One leg of a 38 g walking toy. Datum: the axis of its crank pin, in mm; x forward, y up, z to the right from the toy's middle.

The pin, 2.5 across and free from z 14.4 to 17.7, circles with a 2 mm radius. The body guides the leg: straight above the crank's axis a rib, z 13.05 to 14.25, has a slot 2.7 wide, 10.9 to 18 up. Another rib, from z 16.35, ends 13.7 up. The floor, 9.4 down, opens at z 14.2 to 17.5, 7 either way.

The ground is 30 below the pin. The toy must stand on this foot alone, with its weight over z 0. The other foot mirrors this one, half a turn behind, and its inner side is at z -6.3. A 20 N press can land on it. Yearly need: 100,000.

Standing alone means the sole must pass under z 0, so two bars run inward from toe and heel to z -5.3, 1 mm short of the other foot. The feet pass 4 mm apart in height, so 1.9 mm bars step over each other.

Under 20 N, shared evenly, the bars, rounded on top, see 10 x 6.3 / 1.38 = 46 MPa, beyond ABS, which yields at about 40. The link is bent by 20 x 16 / 23 = 14 N at the outer rib: 14 x 10.7 / 2.9 = 52 MPa where it thins, so a full press on one leg would overload both link and bars in ABS. The leg is therefore polycarbonate, which yields at about 60 MPa: that leaves the link 8 MPa and the bars 14. The corner where the link thins is on the stretched side, where a sharp one would start a crack, so it has a 0.5 mm radius.

It is one moulding of 3.5 g, 0.4 g more than in ABS. The foot is solid, 32.2 mm long, which keeps weight low; the shin is two plates joined by a web. A flat link passes through the floor, with a 2.7 mm eye and a hub to z 17.7, and thins to 1.8 mm between the ribs. A 2.4 mm boss enters the slot.

The model, in CadQuery:

```python
"""Right leg, moulded in polycarbonate."""

import math
import cadquery as cq

WALL = 1.3
DRAFT, RIB_DRAFT = 1.0, 0.6
PLAY = 0.2  # running fits, on the diameter
GAP = 0.1  # seats, on each side
LEAD = 0.3  # lead-in chamfers
CORNER = 0.6
CRANK_PIN_D = 2.5
LEG_L, FOOT_X = 30.0, -1.0  # shin and foot stand behind the link, under the centre of mass
GUIDE_L = 14.4
GUIDE_D = 2.4
GUIDE_H = 1.5
LINK_IN, LINK_OUT, LINK_W, LINK_STEP, LINK_TIP_R, LEG_HUB_D = 14.4, 16.2, 6.4, 5.0, 1.6, 4.8
LINK_ROUND = 0.5  # in the corner where the link thins
FOOT_L, FOOT_H, FOOT_IN, FOOT_OUT, FOOT_R = 32.2, 3.6, 6.3, 21.0, 1.2
BEVEL_FOOT, BEVEL_ANGLE = 0.4, 46.0
TOE_LAND, TOE_SLOPE = 1.0, 1.2
BAR_W, BAR_H, BAR_R, BAR_REACH = 2.8, 1.9, 0.9, 5.3
SHIN_IN, SHIN_OUT, SHIN_PLATE = 9.4, 17.3, 2.3
THIGH_TOP = 17.8
SHIN = [(-5.0, 2.5), (6.7, 2.5), (9.2, 11.4), (9.5, 14.2), (7.2, THIGH_TOP), (-4.9, THIGH_TOP), (-4.9, 15.8), (-2.9, 13.8), (-2.9, 11.6)]
SHIN_WEB = -1.5
STUDS, STUD_D, STUD_H = [(0.5, 7.9), (-0.7, 14.5)], 4.2, 1.2
KNEE_CAP, KNEE_CAP_H = [(1.8, 12.4), (8.8, 11.3), (9.1, 14.1), (1.8, 13.2)], 0.5
LEVER_IN = 17.9


def lean(length, angle=DRAFT):
    return length * math.tan(math.radians(angle))


def cap_radius(base, height):
    return (base ** 2 + height ** 2) / (2 * height)


BOTH = (1, -1)


def outline(points, z, radius):
    """A round-cornered outline on the level z."""
    wire = cq.Wire.makePolygon([cq.Vector(x, y, z) for x, y in points], close=True)
    return wire.fillet2D(radius, wire.Vertices())


def drafted(rim, amount, taper=DRAFT):
    """A round-cornered outline on a level plane, raised along Z with draft."""
    top = rim.offset2D(-lean(abs(amount), taper), "intersection")[0]
    return cq.Workplane(obj=cq.Solid.makeLoft([rim, top.translate(cq.Vector(0, 0, amount))], True))


def off_sole(points):
    return [(x + FOOT_X, height - LEG_L) for x, height in points]


def shin_core():
    """The recess between the two plates of the shin, open to the front."""
    y0, y1 = FOOT_H - 1 - LEG_L, THIGH_TOP - WALL - LEG_L
    z0, z1 = SHIN_IN + SHIN_PLATE + GAP, SHIN_OUT - SHIN_PLATE - GAP
    spread = 2 * lean(FOOT_L, RIB_DRAFT)
    return (
        cq.Workplane("YZ", origin=(SHIN_WEB + FOOT_X, (y0 + y1) / 2, (z0 + z1) / 2))
        .rect(y1 - y0, z1 - z0)
        .workplane(offset=FOOT_L)
        .rect(y1 - y0 + spread, z1 - z0 + spread)
        .loft(ruled=True)
    )


def make_foot():
    toe, sole = FOOT_L / 2, -LEG_L
    fall = lean(toe, RIB_DRAFT)
    corners = [(-toe, -2), (toe, -2), (toe, TOE_LAND), (toe - TOE_SLOPE, FOOT_H - fall), (TOE_SLOPE - toe, FOOT_H + fall), (-toe, TOE_LAND)]
    side_view = outline(off_sole(corners), LINK_OUT, FOOT_R)
    foot = drafted(side_view, FOOT_OUT - LINK_OUT, RIB_DRAFT).union(drafted(side_view, FOOT_IN - LINK_OUT, RIB_DRAFT))

    low, high = sole + BEVEL_FOOT, sole + 2 * FOOT_H
    bevel = [(low, FOOT_OUT), (high, FOOT_OUT - lean(high - low, BEVEL_ANGLE)), (high, FOOT_OUT + 1), (low, FOOT_OUT + 1)]
    foot = foot.cut(cq.Workplane("YZ").polyline(bevel).close().extrude(FOOT_L, both=True))

    plan = (
        cq.Workplane("XZ", origin=(FOOT_X, sole - 1, 0))
        .rect(FOOT_L + 2 * GAP, 2 * FOOT_OUT)
        .extrude(-2 * FOOT_H)
        .edges("|Y")
        .fillet(FOOT_R)
    )
    foot = foot.intersect(plan)

    for end in BOTH:
        x0 = FOOT_X + end * (toe - PLAY - BAR_W / 2) - BAR_W / 2
        x1, y0, y1 = x0 + BAR_W, sole - 2, sole + BAR_H
        section = outline([(x0, y0), (x1, y0), (x1, y1), (x0, y1)], FOOT_IN, BAR_R)
        bar = drafted(section, -FOOT_IN - BAR_REACH, RIB_DRAFT).faces("<Z").edges().fillet(CORNER)
        foot = foot.union(bar)

    below = cq.Workplane("XZ", origin=(FOOT_X, sole, 0)).rect(2 * FOOT_L, 4 * FOOT_OUT).extrude(FOOT_H)
    return foot.cut(below)


def make_right_leg():
    shin = outline(off_sole(SHIN), LINK_OUT, CORNER)
    part = drafted(shin, SHIN_OUT - LINK_OUT).union(drafted(shin, SHIN_IN - LINK_OUT)).cut(shin_core())

    knee_cap = cq.Workplane("XY", origin=(0, 0, SHIN_OUT)).polyline(off_sole(KNEE_CAP)).close().extrude(KNEE_CAP_H, taper=15)
    stud_r = cap_radius(STUD_D / 2, STUD_H)
    studs = (
        cq.Workplane("XY", origin=(0, 0, SHIN_OUT + STUD_H - stud_r))
        .pushPoints(off_sole(STUDS))
        .sphere(stud_r, angle1=math.degrees(math.asin(1 - STUD_H / stud_r)))
    )
    part = part.union(knee_cap).union(studs)

    # Foot, solid to keep the weight low and chamfered at toe, heel and outer side, and the two bars that reach under the body
    part = part.union(make_foot())

    # Link inside the torso: an eye for the crank pin, a thinner top between the guides, and a boss for the inner rib's slot
    root = THIGH_TOP - LEG_L - 0.5
    link = (
        cq.Workplane("XY", origin=(0, 0, SHIN_OUT))
        .moveTo(-LINK_W / 2, root)
        .lineTo(LINK_W / 2, root)
        .lineTo(LINK_W / 2, 0)
        .lineTo(LINK_TIP_R, GUIDE_L)
        .threePointArc((0, GUIDE_L + LINK_TIP_R), (-LINK_TIP_R, GUIDE_L))
        .lineTo(-LINK_W / 2, 0)
        .close()
        .extrude(LINK_IN - SHIN_OUT)
    )
    step = (
        cq.Workplane("XY")
        .box(2 * LINK_W, 2 * GUIDE_L - LINK_STEP, SHIN_OUT + 1 - LINK_OUT, centered=(True, False, False))
        .edges("|X")
        .fillet(LINK_ROUND)
        .translate((0, LINK_STEP, LINK_OUT))
    )
    part = part.union(link).cut(step)

    hub = cq.Workplane("XY", origin=(0, 0, LINK_OUT)).circle(LEG_HUB_D / 2).extrude(LEVER_IN - PLAY - LINK_OUT, taper=DRAFT)
    # A round peg with a lead-in at its tip
    peg = (
        cq.Workplane("XY", origin=(0, GUIDE_L, LINK_IN))
        .circle(GUIDE_D / 2)
        .extrude(-GUIDE_H)
        .faces("<Z")
        .edges()
        .chamfer(LEAD)
    )
    # The room of the crank pin's hole with a lead-in at its mouth
    r, depth = (CRANK_PIN_D + PLAY) / 2, LEVER_IN - LINK_IN
    socket = (
        cq.Workplane("XZ", origin=(0, 0, LINK_IN))
        .polyline([(0, 0), (r + LEAD, 0), (r, LEAD), (r, depth), (0, depth)])
        .close()
        .revolve(360, (0, 0, 0), (0, 1, 0))
    )
    return part.union(hub).union(peg).cut(socket)


result = make_right_leg()
```
